At the mouth of a gas strut, a 5.96 mm chromed rod slides through a bush that also backs up the rubber seal. The bush sits in a tube of 13 mm bore; a lip rolled over its outer end has a 10 mm opening and a 1 mm radius in its inner corner. Gas at 80 bar presses the seal against the inner end, so 840 N passes through the bush to the lip, and no gap may let rubber squeeze out. Up to 8 mm of the tube's length is free for it. The rod makes 20,000 double strokes of 90 mm, with a little oil. 500,000 are needed a year.

The seal decides the material. A plastic bush would need a metal washer behind the rubber at 80 bar; brass backs it directly and runs well on chrome. C360 also turns fast.

The bore is 6 mm H7, which leaves 0.04 mm of play on the rod. The outside is 12.96 mm, again 0.04 mm under the tube's bore. Both gaps behind the seal are thus only about 0.02 mm a side. For the same reason the edges on the seal's side are merely broken, by 0.1 mm. Outside and bore are cut in one chucking, so that they are concentric.

At 6 mm long, the bush guides the rod over its own diameter and stays within the room given. The outer edge has a 1 mm radius that matches the rolled lip, so the lip closes snugly over it and takes the thrust there.

CAD program (CadQuery, mm):

```python
"""Guide."""

import cadquery as cq

tube_d = 15
lip_r = 2
wall = 1
bore = tube_d - 2 * wall
guide_bore = 6
guide_d, guide_len, guide_chamfer = bore - 0.04, 6, 0.1  # edges behind the seal are only broken, so that it can't extrude

guide = (
    cq.Workplane("XY")
    .circle(guide_d / 2)
    .circle(guide_bore / 2)
    .extrude(guide_len)
    .faces(">Z")
    .edges(cq.selectors.RadiusNthSelector(-1))
    .fillet(lip_r - wall)
    .faces("<Z")
    .edges()
    .chamfer(guide_chamfer)
)

result = guide
```
